Two cross beams of a laser cutter's bed lie under the cutting field, and each needs a cover that sheds hot slag into the scrap bays on either side. The beam is a box 100 mm wide and 200 mm high with 12 mm corner radii; from its top face and the middle of its length, the field reaches 780 mm to each side, the underside of a passing pallet is 65 mm up, and the flanges of the pallet's wheels come down to 47 mm with their inner faces 821 mm out, and can wander 3 mm sideways. Yearly need: 200.

Slag would pile up on a flat beam top 100 mm wide, so the cover is a roof with two 45° faces. It is laser-cut from 3 mm S235 and folded along straight lines, which needs no tool of its own, and it welds to the beam.

The ridge stands about 52 mm above the beam. That leaves 12 mm under the pallet, so the faces could not be much steeper.

The ridge is higher than the lowest point of the wheel flanges, so the shield has to end inside them. At 1,600 mm long it covers the field with 20 mm over at each end and stays 21 mm from the flanges, or 18 mm when the pallet has wandered.

The sides are 100 mm apart inside and reach 35 mm down the beam. This takes them past its rounded corners onto the flat, where they locate the shield sideways and can be welded. They do not set its height: pushed right down, it sits about 8 mm lower, with its roof on the rounded corners, which does no harm and gives the pallet that much more room.

CAD program (build123d, mm):

```python
"""Beam shield. The beam runs along y, with the middle of its length at y = 0; z counts from the floor, and the beam's top face is at z = 510."""

import math
from build123d import *

SKIN = 2
TIE_W = 100
CROSS_Z1 = 510
FIELD_W = 1560
LOWER_TRACK_Z = 565
UP = (0, 0, 1)
FRONT = (1, 0, 0)
FAR = (0, 1, 0)


def outline(points):
    """A sketch through the corners (u, v) or (u, v, radius)."""
    with BuildSketch(mode=Mode.PRIVATE) as sketch:
        if all(len(p) == 2 for p in points):
            Polygon(*points, align=None)
        else:
            turns = []
            for before, (u, v, *radius), after in zip(points[-1:] + points[:-1], points, points[1:] + points[:1]):
                corner = Vector(u, v)
                if radius:
                    a, b = (Vector(*before[:2]) - corner).normalized(), (Vector(*after[:2]) - corner).normalized()
                    half, r = math.acos(a.dot(b)) / 2, radius[0]
                    turns.append([corner + a * (r / math.tan(half)), corner + (a + b).normalized() * (r / math.sin(half) - r), corner + b * (r / math.tan(half))])
                else:
                    turns.append([corner])
            with BuildLine():
                for turn, following in zip(turns, turns[1:] + turns[:1]):
                    if len(turn) == 3:
                        ThreePointArc(*turn)
                    Line(turn[-1], following[0])
            make_face()
    return sketch.sketch


def prism(axis, start, end, section, mode=Mode.ADD):
    """Extrudes a section along an axis; (u, v) are (y, z) along X, (x, z) along Y and (x, y) along Z."""
    plane, way = {"X": (Plane.YZ.offset(start), FRONT), "Y": (Plane.XZ.offset(-start), FAR), "Z": (Plane.XY.offset(start), UP)}[axis]
    extrude(plane * (outline(section) if isinstance(section, list) else section), amount=end - start, dir=way, mode=mode)


def folded(axis, start, end, line, t=SKIN):
    """A folded sheet. The line follows the face that is outside at the first bend; a corner may give its inside radius."""
    points = [Vector(*p[:2]) for p in line]
    ways = [(b - a).normalized() for a, b in zip(points, points[1:])]
    hand = math.copysign(1, ways[0].cross(ways[1]).Z)
    normals = [Vector(-w.Y, w.X) * hand for w in ways]
    face, back = [line[0]], [tuple(points[0] + normals[0] * t)[:2]]
    for k in range(1, len(line) - 1):
        r = line[k][2] if len(line[k]) > 2 else t if t < 6 else 1.5 * t
        outside = ways[k - 1].cross(ways[k]).Z * hand > 0
        behind = points[k] + (normals[k - 1] + normals[k]) * (t / (1 + normals[k - 1].dot(normals[k])))
        face.append((*line[k][:2], r + t * outside))
        back.append((behind.X, behind.Y, r + t * (not outside)))
    prism(axis, start, end, face + [line[-1], tuple(points[-1] + normals[-1] * t)[:2]] + back[::-1])


SHIELD_HALF = FIELD_W / 2 + 20  # 21 inside the flanges of the lower pallet's wheels

half = TIE_W / 2 + 3
with BuildPart() as shield:
    folded("Y", -SHIELD_HALF, SHIELD_HALF, [(-half, CROSS_Z1 - 35), (-half, CROSS_Z1 + 2), (0, LOWER_TRACK_Z), (half, CROSS_Z1 + 2), (half, CROSS_Z1 - 35)], 3)

result = shield.part
```
